A drone's lift-out tank hangs between two frame beams and must be kept from shifting, yet slide freely up and down. From the frame's centre, x sideways and y forward, the tank's upright lower body is 270 mm wide and 254 mm long, centred at y = 26, with 24 mm corner radii; mouldings vary by 1%. Each beam is 30 mm wide on x = ±160 and 60 mm high, with M4 threads at y = ±70 on its top and underside. Guidance is wanted at both levels on both sides, so 2,400 parts a year. A soft edging, added separately, will take up the play. On top, the tank's shoulder rests on rubber over the beam, with up to 480 N a side in a hard landing. Sideways, allow 320 N from a full tank. Everything gets wet with spray.

Guiding an upright body needs only an edge of the right shape, so a flat plate is enough: 3 mm 6061-T6, cut by laser and anodised.

The plate covers the beam's full width, so the landing load goes straight through it into the beam. It overhangs toward the tank and follows the body's outline at a distance of 2.5 mm. A body 1% too wide grows by 1.35 mm on each side, so it still slides past the metal, and the soft edging does the centring.

At both ends the edge curves inward round the tank's corners, as far as x = 125. These hooks hold the tank lengthwise as well, so no other stop is needed. Side loads act in the plane of the plate, where it is stiff.

Two 4.5 mm holes match the beam's threads. The same plate fits both levels of one side the same way up and, turned over left to right, both levels of the other. Its curve is centred at y = 26 and not between the holes, so a plate turned the wrong way screws on but blocks the tank.

CAD program (CadQuery, mm):

```python
"""Tank cradle."""

import cadquery as cq

CLEAR = {3: 3.4, 4: 4.5, 5: 5.5, 8: 8.5}  # clearance holes for M3 to M8 screws
BEAM_W = 30
BEAM_X = 160
BEAM_OUT = BEAM_X + BEAM_W / 2
PLATE_T = 3
BELLY_Y, BELLY = 26, (135, 127, 24)
CRADLE_SCREW = 70
CRADLE_PLAY = 2.5

CRADLE_HOLES = [(BEAM_X, CRADLE_SCREW), (BEAM_X, -CRADLE_SCREW)]


def make_tank_cradle():
    """One above and one under each side beam; they reach round the belly's corners and guide it.

    Drawn for the right side: x and y count from the frame's centre, z from the middle of the plate's thickness."""
    half_x, half_y, radius = BELLY
    inside = half_x - 10
    belly = (
        cq.Workplane("XY", origin=(0, BELLY_Y, 0))
        .box(2 * (half_x + CRADLE_PLAY), 2 * (half_y + CRADLE_PLAY), 2 * PLATE_T)
        .edges("|Z")
        .fillet(radius + CRADLE_PLAY)
    )
    return (
        cq.Workplane("XY", origin=(inside, BELLY_Y, 0))
        .box(BEAM_OUT - inside, 2 * half_y, PLATE_T, centered=(False, True, True))
        .edges("|Z and >X")
        .fillet(3)
        .cut(belly)
        .copyWorkplane(cq.Workplane("XY", origin=(0, 0, PLATE_T / 2)))
        .pushPoints(CRADLE_HOLES)
        .hole(CLEAR[4])
    )


result = make_tank_cradle()
```
